- Keeps a spray tank's screw cap from being lost in the field.
- Datum: the filler's rim, z = 0, on its axis.
- On the cap, a button's neck stands on z = 7 mm. It is 11 mm across and 2.2 high, under a 21 mm head. The cap turns about three times as it is opened.
- On the tank, an M3 screw lies across the tether at x = 58, z = -24.5 mm, between two ears 6 mm apart.
- The cap is 109 mm across and must lift 17.5 mm before it swings aside.
- The tether must stay clear of the cap's edge when shut, and be changed without removing the button.
- Sun, pesticide, constant flexing.
- 2,000 a year.

The strap has to pass over the cap's edge, 54.5 mm out, and return to a screw below it. It is moulded in that shape: straight to x = 58 mm, then a half circle of 17.25 mm outer radius down to the screw. It takes this loop by itself when the cap is shut.

Strap and loop are about 109 mm long. With the cap lifted 17.5 mm, the way over its edge to the screw is about 103 mm, so the cap comes clear before the strap is tight.

EPDM stands sun and flexing. At 14 x 2 mm the strap bends easily. A 20 mm disc with an 11.6 mm hole turns on the button's neck, and the hole stretches over the head for a change. At the other end a tongue 3 mm wide fits loosely between the ears. It is compression moulded, with a side pin for the button's hole.

CAD program (FreeCAD, mm):

```python
"""Tether."""

import FreeCAD as App
import Part
from FreeCAD import Vector

CLEAR = {3: 3.4, 4: 4.5, 5: 5.1}  # holes for screws, by thread
CAP_T = 3
CAP_HUB_H = 1.5
CAP_ROOM = 2.5
BUTTON_D = 21
BUTTON_NECK = 11
TETHER_W, TETHER_T, TETHER_PIN, TETHER_EYE, TETHER_TONGUE, TETHER_HOLE = 14, 2, (58, -24.5), 8, 3, BUTTON_NECK + 0.6
CAP_TOP = CAP_ROOM + CAP_T

TETHER_Z = CAP_TOP + CAP_HUB_H

(x, z), top = TETHER_PIN, TETHER_Z + TETHER_T
mid, r = (top + z - TETHER_T / 2) / 2, (top - z + TETHER_T / 2) / 2
y = -TETHER_W / 2
r_in = r - TETHER_T

profile = Part.Wire([
    Part.LineSegment(Vector(0, y, top), Vector(x, y, top)).toShape(),
    Part.Arc(Vector(x, y, top), Vector(x + r, y, mid), Vector(x, y, mid - r)).toShape(),
    Part.LineSegment(Vector(x, y, mid - r), Vector(x, y, mid - r_in)).toShape(),
    Part.Arc(Vector(x, y, mid - r_in), Vector(x + r_in, y, mid), Vector(x, y, TETHER_Z)).toShape(),
    Part.LineSegment(Vector(x, y, TETHER_Z), Vector(0, y, TETHER_Z)).toShape(),
    Part.LineSegment(Vector(0, y, TETHER_Z), Vector(0, y, top)).toShape(),
])
tether = Part.Face(profile).extrude(Vector(0, TETHER_W, 0))

pin = Vector(x, y, z)
tether = tether.fuse(Part.makeCylinder(TETHER_EYE / 2, TETHER_W, pin, Vector(0, 1, 0)))
tether = tether.cut(Part.makeCylinder(CLEAR[3] / 2, TETHER_W, pin, Vector(0, 1, 0)))

for side in (1, -1):
    y_mid = side * (TETHER_TONGUE + TETHER_W) / 2
    corner = Vector(x - 13 / 2, y_mid - TETHER_W / 2, z - 13 / 2)
    tether = tether.cut(Part.makeBox(13, TETHER_W, 13, corner))

tether = tether.fuse(Part.makeCylinder(BUTTON_D / 2 - 0.5, TETHER_T, Vector(0, 0, TETHER_Z)))
tether = tether.cut(Part.makeCylinder(TETHER_HOLE / 2, TETHER_T, Vector(0, 0, TETHER_Z)))

result = tether.removeSplitter()
Part.show(result)
```
